A pool robot rolls on four free wheels, each in its own holder of one kind, which makes 200,000 holders a year. The two end wheels steer; the two side wheels must stay straight. Taking the floor under the swivel axis as datum, the wheel is 38 mm across with a hub 19.4 mm long on a 4 mm steel pin 19 mm up; above it is a well 51 mm across with its roof at 42.5 mm, a 7.2 mm hole through the roof to 48 mm, and room above it for fastening. Over an end wheel the roof has three dimples for a click setting at radius 20.5 mm, 15° apart, and one 3 mm stop stud, 3 mm long, at radius 22.5 mm, opposite the middle dimple. Over a side wheel it has only the middle dimple, and two such studs, 15° to either side of that place. The full robot may be set down on one wheel with 100 N, in sandy, chlorinated water.

The well's roof can take the load directly, so a 46 mm disc, 3 mm thick, bears flat against it and the stem only guides. The 7 mm stem ends 0.2 mm above its hole; a screw clamps a washer on the stem, which leaves the fork free to turn.

A tongue 7 mm wide and 1.6 mm thick is cut free in the disc and carries a 0.8 mm pip. Pressed flat, it strains by about 1.5 × 1.6 × 0.8/14.5² = 0.9%, well within acetal's range. A curved slot lets the single stop stud of an end wheel travel 15° each way; the two studs over a side wheel stand at the slot's ends and lock the fork.

Two cheeks taper to 3.2 mm at the pin, where 100 N gives 100/(2 × 3.2 × 4) = 4 MPa. The pin presses into 3.92 mm holes, so the wheel turns on it and not in the fork. The moulding parts across the disc, with two slides for the pin holes.

CAD program (build123d, mm):

```python
"""Fork. Its origin is on the floor, under the stem."""

import math
from build123d import *

DRAFT, LEAST_DRAFT = 1, 0.6
PILOT_D = 2.3
WELL_ROOF_Z = 42.5
SOCKET_TOP_Z = 48
WHEEL_D = 38
PIN_D = 4
PIN_PRESS = 0.08
FORK_GAP, CHEEK_T, CHEEK_W, CHEEK_END_R = 20, 3.6, 21, 6
DISC_R, DISC_T, STEM_D, STEM_PLAY = 23, 3, 7, 0.2
TONGUE_ROOT, TONGUE_W, TONGUE_T, PIP_R, PIP_D, PIP_H = 6, 7, 1.6, 20.5, 3, 0.8  # steering detent
STEER, STOP_R, STOP_D = 15, 22.5, 3


def tan(degrees):
    return math.tan(math.radians(degrees))


def polar(radius, degrees, z=0):
    return Vector(radius, 0, z).rotate(Axis.Z, degrees)


def post(z0, z1, d, draft=DRAFT):
    """A round boss or core pin, d across at z0, that narrows toward z1."""
    height, plane = abs(z1 - z0), Plane((0, 0, z0), z_dir=(0, 0, z1 - z0))
    return Solid.make_cone(d / 2, d / 2 - height * tan(draft), height, plane) if draft else Solid.make_cylinder(d / 2, height, plane)


def pilot(z0, z1, d=PILOT_D):
    """A cored hole with a lead-in at z0. A deep one has draft, and is d across halfway down."""
    draft = LEAST_DRAFT if abs(z1 - z0) > 6 else 0
    return post(z0, z1, d + abs(z1 - z0) * tan(draft), draft).fuse(post(z0, z0 + math.copysign(0.5, z1 - z0), d + 0.7, 45))


def drafted(outline, z0, z1, draft=DRAFT, offset=0):
    """A prism of outline(offset) at z0, whose sides lean in toward z1."""
    sections = ((z0, offset), (z1, offset - abs(z1 - z0) * tan(draft)))
    return Solid.make_loft([outline(grow).outer_wire().moved(Pos(0, 0, z)) for z, grow in sections], ruled=True)


def oblong(length, width, radius=0):
    """An outline for drafted(): a rectangle, with round corners, or a slot if they meet."""
    def outline(grow):
        with BuildSketch(mode=Mode.PRIVATE) as sketch:
            size = (length + 2 * grow, width + 2 * grow)
            if 2 * radius >= min(length, width):
                SlotOverall(max(size), min(size), rotation=0 if length > width else 90)
            elif radius:
                RectangleRounded(*size, radius + grow)
            else:
                Rectangle(*size)
        return sketch.face()
    return outline


under, axle = WELL_ROOF_Z - DISC_T, WHEEL_D / 2
with BuildPart() as fork:
    with BuildSketch(Plane.XY.offset(under)):
        Circle(DISC_R)
        SlotArc(Edge.make_three_point_arc(*(polar(STOP_R, 180 + a) for a in (-STEER, 0, STEER))), STOP_D + 0.1, mode=Mode.SUBTRACT)
        with Locations((TONGUE_ROOT, 0)):
            Rectangle(DISC_R, TONGUE_W + 3, align=(Align.MIN, Align.CENTER), mode=Mode.SUBTRACT)
    extrude(amount=DISC_T)
    # Spring tongue with the detent's pip
    with Locations((TONGUE_ROOT, 0, WELL_ROOF_Z)):
        Box(DISC_R - TONGUE_ROOT, TONGUE_W, TONGUE_T, align=(Align.MIN, Align.CENTER, Align.MAX))
    with Locations((PIP_R, 0)):
        add(post(WELL_ROOF_Z, WELL_ROOF_Z + PIP_H, PIP_D, 40))
    # Cheeks, thinner toward their tips
    with BuildSketch(Plane.XZ) as cheek:
        with Locations((0, axle)):
            Circle(CHEEK_END_R)
        Polygon((-CHEEK_END_R + 0.15, axle - 1.3), (CHEEK_END_R - 0.15, axle - 1.3), (CHEEK_W / 2, under), (-CHEEK_W / 2, under), align=None)
    sides = extrude(cheek.sketch, amount=DISC_R, both=True, mode=Mode.PRIVATE)
    with Locations(*((0, side * (FORK_GAP + CHEEK_T) / 2) for side in (1, -1))) as cheeks:
        blades = [drafted(oblong(2 * CHEEK_W, CHEEK_T), under, axle - CHEEK_END_R - 1, LEAST_DRAFT).moved(place) for place in cheeks.locations]
    add([sides & blade for blade in blades])
    with Locations((0, 0, axle)):
        Cylinder((PIN_D - PIN_PRESS) / 2, 2 * DISC_R, rotation=(90, 0, 0), mode=Mode.SUBTRACT)
    add(post(WELL_ROOF_Z, SOCKET_TOP_Z + STEM_PLAY, STEM_D, 0))
    chamfer(fork.edges().group_by(Axis.Z)[-1], 0.4)
    add(pilot(SOCKET_TOP_Z + STEM_PLAY, under), mode=Mode.SUBTRACT)

result = fork.part
```
